Two hub plates of a cargo drone must be held apart at their rim. Design the spacer; each aircraft has eight, so 320 a year.

Take the lower plate's top face as zero. The upper stack starts at 45 mm, the same height as the arms clamped beside it, so length matters. From below, an M4 screw reaches 8 mm into the spacer. From above, an M4 stud reaches in 8.5 mm. Both lie on the spacer's axis and clamp with about 2 kN. The upper stud is tightened after the lower screw, and the spacer must not turn with it. There is 15 mm free around the axis. It lives outdoors, in dew and light rain.

Hexagon bar gives a spanner grip with no milling, so the spacer can be held while the upper stud goes in. I use 8 mm across flats in 6061-T6, sawn, faced to 45 mm, tapped and anodised.

Around an M4 thread this leaves about 43 mm² of metal, so 2 kN makes some 47 MPa. That is low for this alloy.

Each end has its own blind M4 thread, 11 mm deep, which takes the 8 and 8.5 mm of screw with room to spare. The two drillings end about 17 mm apart, so the middle stays solid. Both ends are alike, and the spacer can't be fitted upside down.

CAD program (OpenSCAD, mm):

```openscad
// Hub spacer.

$fn = 96;

PITCH = [[3, 0.5], [4, 0.7], [5, 0.8], [6, 1.0]];
ARM_H = 45;
SPACER_AF = 8;
SPACER_THREAD = 11;
eps = 0.01;


// A blind tapped hole down from z = 0: thread at its major diameter, the tap drill three pitches deeper, and the drill's point.
module tapped(d, depth) {
    pitch = lookup(d, PITCH);
    core = (d - pitch) / 2;
    bottom = depth + 3 * pitch;
    rotate_extrude()
        polygon([
            [0, eps], [d / 2, eps], [d / 2, -depth], [core, -depth],
            [core, -bottom], [0, -bottom - core * tan(31)]
        ]);
}


module spacer() {
    difference() {
        linear_extrude(ARM_H)
            circle(r = SPACER_AF / 2 / cos(30), $fn = 6);
        translate([0, 0, ARM_H])
            tapped(4, SPACER_THREAD);
        rotate([180, 0, 0])
            tapped(4, SPACER_THREAD);
    }
}

spacer();
```
